The output gear of an indexing table is needed as a separate rim, 1,200 a year. Datum: its underside.

It sits on a steel ring with a 68 mm seat, js6, usable from height 0.5 to 8, and a 70 mm shoulder at height 9. The ring's bore behind the seat is 54 mm at its widest. The rim must pass 40 N m at peak without slipping; the rating is 20 N m at 400 rpm.

It meshes with a pinion of 19 teeth, normal module 0.8, pressure angle 20°, left-hand helix 11.29°, at 46.5 mm centres. The pinion's face runs from height −0.5 to 9. The table must turn at a fifth of the pinion's speed and index within 3 arcmin. Room: 80 mm across, from height −1 to 9.5. Grease for life.

A fifth of the speed from 19 teeth means 95, right-hand, with a pitch diameter of 77.5 mm. The rim is 9 mm wide and fills the seat up to the shoulder.

At 20 N m the tooth force is 516 N and the flanks see about 980 MPa, so the steel is 16MnCr5, hobbed and carburised. The teeth are only 1.26 mm thick at the pitch line, so the case is kept to 0.2 mm and their cores stay tough. The flanks are ground last for the indexing accuracy.

The bore is 67.94 mm, 0.06 tight. That presses with about 13 MPa and holds some 70 N m at a friction of 0.1. A key would need a slot in the 3.8 mm of metal under the tooth roots. Each tooth is cut 0.016 mm thin for backlash, part of which the rim takes up as it swells on its seat.

CAD program (FreeCAD, mm):

```python
"""Gear rim. Origin on the table's axis, in its underside."""

import math
import FreeCAD as App
import Part
from FreeCAD import Vector

EDGE = 0.3  # broken edges of the bore
CENTRES = 46.5  # from the table's axis to the input's
MODULE, PRESSURE_ANGLE = 0.8, 20
PINION_TEETH, GEAR_TEETH = 19, 95
HELIX = math.degrees(math.acos(MODULE * (PINION_TEETH + GEAR_TEETH) / (2 * CENTRES)))  # gear right hand, pinion left
GEAR_PITCH_D = 2 * CENTRES * GEAR_TEETH / (PINION_TEETH + GEAR_TEETH)
GEAR_W = 9
THINNING = 0.02 * MODULE  # off each tooth
GEAR_SEAT_D, GEAR_SHRINK = 68, 0.06  # the gear is a rim, shrunk on the ring's seat


def polar(radius, angle):
    return Vector(radius * math.cos(math.radians(angle)), radius * math.sin(math.radians(angle)), 0)


def twist(pitch_d, width):
    """Degrees that a tooth winds over that width."""
    return math.degrees(2 * width * math.tan(math.radians(HELIX)) / pitch_d)


def turned(profile):
    """A solid of revolution about Z from (radius, height) corners."""
    points = [Vector(r, 0, z) for r, z in profile]
    section = Part.Face(Part.makePolygon(points + points[:1]))
    return section.revolve(Vector(0, 0, 0), Vector(0, 0, 1), 360)


def spline(points):
    curve = Part.BSplineCurve()
    curve.interpolate(points)
    return curve.toShape()


def toothed(teeth, pitch_d, width, hand):
    """A helical involute wheel on z = 0, with a tooth on +X at its underside."""
    r = pitch_d / 2
    transverse = math.atan(math.tan(math.radians(PRESSURE_ANGLE)) / math.cos(math.radians(HELIX)))
    base, tip, root = r * math.cos(transverse), r + MODULE, r - 1.25 * MODULE
    form = max(base, r - MODULE)

    def half_tooth(radius):
        angle = math.acos(min(base / radius, 1))
        return math.degrees(math.pi / (2 * teeth) - THINNING / pitch_d + math.tan(transverse) - transverse - math.tan(angle) + angle)

    radii = [form + (tip - form) * (k / 4) ** 1.3 for k in range(5)]
    outline = []
    for k in range(teeth):
        at, step = 360 * k / teeth, 360 / teeth
        rising = [polar(radius, at - half_tooth(radius)) for radius in radii]
        falling = [polar(radius, at + half_tooth(radius)) for radius in reversed(radii)]
        outline.append(spline(rising))
        outline.append(Part.Arc(rising[-1], polar(tip, at), falling[0]).toShape())
        outline.append(spline(falling))
        outline.append(Part.Arc(falling[-1], polar(root, at + step / 2), polar(form, at + step - half_tooth(form))).toShape())

    # swept straight up, turned by a helix on the pitch cylinder
    spine = Part.Wire([Part.makeLine(Vector(0, 0, 0), Vector(0, 0, width))])
    helix = Part.makeHelix(360 / twist(pitch_d, width) * width, width, r, 0, hand < 0)
    sweep = Part.BRepOffsetAPI.MakePipeShell(spine)
    sweep.setAuxiliarySpine(helix, True, 0)
    sweep.add(Part.Wire(outline))
    sweep.build()
    sweep.makeSolid()
    return sweep.shape()


bore = (GEAR_SEAT_D - GEAR_SHRINK) / 2
gear = toothed(GEAR_TEETH, GEAR_PITCH_D, GEAR_W, 1)
result = gear.cut(turned([(0, 0), (bore + EDGE, 0), (bore, EDGE), (bore, GEAR_W - EDGE), (bore + EDGE, GEAR_W), (0, GEAR_W)]))
Part.show(result)
```
